Electricians reach the switchgear of a control cabinet through a window in its side wall. The window needs a removable cover.

Requirements, from the window's centre:
- The window is 540 mm wide and 590 mm high, in a flat steel wall.
- Eight M4 nuts are fixed in the wall: at 0 and ±280 mm across, and 0 and ±305 mm up, with none at the centre.
- The wall is flat and free for 300 mm to each side, 335 mm up and 339 mm down.
- Behind it are live parts at up to 230 V, the nearest about 180 mm away. An M5 earth stud will be welded to the inner face.
- People lean on it: 100 N at the middle must not bend it by more than 5 mm.
- It is handled often, so no edge may cut.
- Dry hall with cardboard dust; 200 covers a year.

A flat sheet is enough, since the wall behind is flat and the nuts are already there. I cut it by laser from 2 mm DC01, 580 × 630 mm, which laps the window by 20 mm all round and puts the screws in the middle of the lap.

Thickness follows from the push. On a plate held at its edges, 100 N at the middle gives at most 3 mm in 2 mm steel, within the 5 mm allowed. The cover weighs 5.7 kg, which one person can hold while starting the screws.

The eight holes are 5 mm for M4, so each screw has 0.5 mm of freedom to either side against the scatter of the welded wall. Corners have a 6 mm radius and the cut edges are broken by 0.3 mm. Steel also takes the earth stud's weld.

CAD program (CadQuery, mm):

```python
"""Side cover, drawn flat: x runs across and y up, and the window's centre is at x = 380, y = 505."""

import cadquery as cq

SHEET = 2
COVER_X, COVER_Z, COVER_LAP = (90, 670), (190, 820), 20  # the cover's edges across and up, and its lap over the window
EDGE_BREAK = 0.3  # on the cut edges that a hand can meet


def cover_points():
    xs, zs = ((low + COVER_LAP / 2, (low + high) / 2, high - COVER_LAP / 2) for low, high in (COVER_X, COVER_Z))
    return [(u, v) for u in xs for v in zs if (u, v) != (xs[1], zs[1])]


result = (
    cq.Workplane("XY", origin=(sum(COVER_X) / 2, sum(COVER_Z) / 2, 0))
    .box(COVER_X[1] - COVER_X[0], COVER_Z[1] - COVER_Z[0], SHEET, centered=(True, True, False))
    .edges("|Z")
    .fillet(6)
    .faces("<Z or >Z")
    .edges()
    .chamfer(EDGE_BREAK)
    .faces(">Z")
    .workplane(origin=(0, 0, SHEET))
    .pushPoints(cover_points())
    .hole(5)
)
```
